The main piece of a machining centre's tool holder, joining spindle to collet. Positions are in mm ahead of the gauge plane.
- Spindle: 7:24 taper, 44.45 mm at 0, 65.4 mm long; two keys needing 16.1 mm slots, floors 22.6 mm from the axis, to 23.
- Changer: 63 mm flange from 2 to 27; 60-degree groove, 10 mm wide, 53 mm root, centred at 16.6.
- Pull stud: 17 x 9 mm pilot, M16 to 30 mm deep, 10 kN.
- Collet: 8 degrees a side, 32 mm mouth at 60, tail to 28, thrust 21 kN.
- Nut: M40 x 1.5, 50 mm across, rear face back to 41.6.
- Stop screw: M22 x 1.5, 14 mm long, entering from the front; rear face travels from -8 to 12.5.
- Cutter: 1,000 N sideways at 123.
- Coolant passes from stud to collet.
- 125,000 tool changes; run-out 0.01 mm.
- 20,000 a year.

The taper and socket must resist wear, while the threads and thin nose must not crack. Case-hardening steel 20MnCr5 gives both, if the threads are kept free of carbon. At 20,000 a year a forging with an upset flange saves much of the steel that turning from 66 mm bar would waste.

Taper and socket are ground true to each other after hardening. A 44 mm undercut behind the flange and a 25 mm chamber behind the socket let the wheel run out. The chamber's floor at 26.5 mm clears the collet's tail by 1.5 mm.

The 47 mm neck ends at 40 mm, 1.6 mm behind the nut. A 3.5 mm fillet joins it to the flange. The 37.7 mm relief ends the nose thread below its root, and sees 80 N m / 3,820 mm³ = 21 MPa from the cutter.

The M22 thread has its own relief and a ledge at -8 mm, where the stop screw lands. A 14 mm bore links it to the stud. Two opposite 4.5 mm holes in the groove's root cancel each other's unbalance.

The model, in build123d:

```python
"""Body."""

from math import cos, radians, sin, tan
from build123d import *

EDGE = 0.5  # chamfer on edges that a hand meets
ROOT_R = 0.5  # radius in loaded inside corners, against cracks in the quench
RELIEF_W, RELIEF_CLEAR = 3.15, 0.5  # thread reliefs: width, and room on an inside thread's diameter
GAUGE_D, TAPER_L, TAPER = 44.45, 65.4, 7 / 24
TIP_D = GAUGE_D - TAPER_L * TAPER
UNDERCUT_D = 44  # run-out for the grinding wheel behind the flange
FLANGE_D, FLANGE_REAR, FLANGE_FRONT = 63, 2, 27
VEE_Z, VEE_W, VEE_D, VEE_ANGLE = 16.6, 10, 53, 30  # for the tool changer's gripper
VEE_ROOT_W = VEE_W - (FLANGE_D - VEE_D) * tan(radians(VEE_ANGLE))
KEY_W, KEY_FLOOR, KEY_END = 16.1, 22.6, 23  # slots for the spindle's two drive keys
BALANCE_D = 4.5  # balancing holes in the groove's root
BALANCE_DEPTH = 3
BALANCE_ANGLES = (138, 318)  # from a drive slot
PILOT_D, PILOT_L, PILOT_CHAMFER = 17, 9, 1  # seat of the MAS 403 pull stud
STUD_D, STUD_PITCH, STUD_L = 16, 2, 32  # M16 for the pull stud
COOLANT_D = STUD_D - STUD_PITCH  # through bore
NECK_D, NECK_END, NECK_FILLET, NECK_CHAMFER = 47, 40, 3.5, 0.8
NOSE_D, NOSE_END = 40, 60  # M40 x 1.5 under the nut
NOSE_RELIEF_D, NOSE_CHAMFER = 37.7, 1.2
SOCKET_D, SOCKET_ANGLE, SOCKET_CHAMFER = 32, 8, 0.3
SOCKET_END = 31
SOCKET_END_D = SOCKET_D - 2 * (NOSE_END - SOCKET_END) * tan(radians(SOCKET_ANGLE))
CHAMBER_D, CHAMBER_FLOOR = 25, 26.5  # room for the collet's tail and the grinding wheel
STOP_FLOOR = -8  # bottom of the backstop's thread
STOP_D = 22


def slot(width, reach, ramp=90):
    """The room of a round-ended slot along z. Its floor, x = 0, reaches so far each way, and its rear end rises at the ramp's angle."""
    with BuildPart(mode=Mode.PRIVATE) as room:
        with BuildSketch(Plane.YZ):
            SlotOverall(2 * reach, width, rotation=90)
        extrude(amount=width, dir=(sin(radians(ramp)), 0, -cos(radians(ramp))))
        fillet(room.edges().group_by(Axis.X)[0], ROOT_R)
    return room.part


def corner(sketch, d, z):
    """The corner of a half section at diameter d and height z."""
    return sketch.vertices().sort_by_distance((d / 2, z))[:1]


def rim(piece, d, z):
    """The round edge of diameter d at height z."""
    return piece.edges().filter_by(GeomType.CIRCLE).sort_by_distance((-d / 2, 0, z))[:1]


with BuildPart() as body:
    # Taper, flange, neck and nose
    with BuildSketch(Plane.XZ) as outside:
        Polygon((0, -TAPER_L), (TIP_D / 2, -TAPER_L), (GAUGE_D / 2, 0), (UNDERCUT_D / 2, 0),
                (UNDERCUT_D / 2, FLANGE_REAR), (FLANGE_D / 2, FLANGE_REAR),
                (FLANGE_D / 2, VEE_Z - VEE_W / 2), (VEE_D / 2, VEE_Z - VEE_ROOT_W / 2),
                (VEE_D / 2, VEE_Z + VEE_ROOT_W / 2), (FLANGE_D / 2, VEE_Z + VEE_W / 2),
                (FLANGE_D / 2, FLANGE_FRONT), (NECK_D / 2, FLANGE_FRONT), (NECK_D / 2, NECK_END),
                (NOSE_RELIEF_D / 2, NECK_END), (NOSE_RELIEF_D / 2, NECK_END + RELIEF_W),
                (NOSE_D / 2, NECK_END + RELIEF_W), (NOSE_D / 2, NOSE_END), (0, NOSE_END), align=None)
        fillet(corner(outside, NECK_D, FLANGE_FRONT), NECK_FILLET)
        fillet(corner(outside, UNDERCUT_D, FLANGE_REAR) + corner(outside, NOSE_RELIEF_D, NECK_END), ROOT_R)
        chamfer(corner(outside, NECK_D, NECK_END), NECK_CHAMFER)
        chamfer(corner(outside, NOSE_D, NOSE_END), NOSE_CHAMFER)
        for d, z in (TIP_D, -TAPER_L), (FLANGE_D, FLANGE_REAR), (FLANGE_D, FLANGE_FRONT):
            chamfer(corner(outside, d, z), EDGE)
    revolve(axis=Axis.Z)
    # Stud seat, coolant bore, backstop thread, chamber and collet socket
    with BuildSketch(Plane.XZ) as inside:
        relief_r = (STOP_D + RELIEF_CLEAR) / 2
        Polygon((0, -TAPER_L), (PILOT_D / 2, -TAPER_L), (PILOT_D / 2, PILOT_L - TAPER_L),
                (STUD_D / 2, PILOT_L + EDGE - TAPER_L), (STUD_D / 2, STUD_L - TAPER_L),
                (COOLANT_D / 2, STUD_L - TAPER_L), (COOLANT_D / 2, STOP_FLOOR),
                (relief_r, STOP_FLOOR), (relief_r, STOP_FLOOR + RELIEF_W), (STOP_D / 2, STOP_FLOOR + RELIEF_W),
                (STOP_D / 2, CHAMBER_FLOOR), (CHAMBER_D / 2, CHAMBER_FLOOR), (CHAMBER_D / 2, SOCKET_END),
                (SOCKET_END_D / 2, SOCKET_END), (SOCKET_D / 2, NOSE_END), (0, NOSE_END), align=None)
        fillet(corner(inside, 2 * relief_r, STOP_FLOOR) + corner(inside, CHAMBER_D, CHAMBER_FLOOR), ROOT_R)
    revolve(axis=Axis.Z, mode=Mode.SUBTRACT)
    chamfer(rim(body, PILOT_D, -TAPER_L), PILOT_CHAMFER)
    chamfer(rim(body, STOP_D, CHAMBER_FLOOR), EDGE)
    chamfer(rim(body, SOCKET_D, NOSE_END), SOCKET_CHAMFER)
    # Drive slots, open to the rear
    with PolarLocations(KEY_FLOOR, 2):
        add(slot(KEY_W, KEY_END), mode=Mode.SUBTRACT)
    # Balancing holes
    for angle in BALANCE_ANGLES:
        with BuildSketch(Plane.YZ.rotated((0, 0, angle)).offset(VEE_D / 2 - BALANCE_DEPTH)):
            with Locations((0, VEE_Z)):
                Circle(BALANCE_D / 2)
        extrude(amount=FLANGE_D / 2, mode=Mode.SUBTRACT)

result = body.part
```
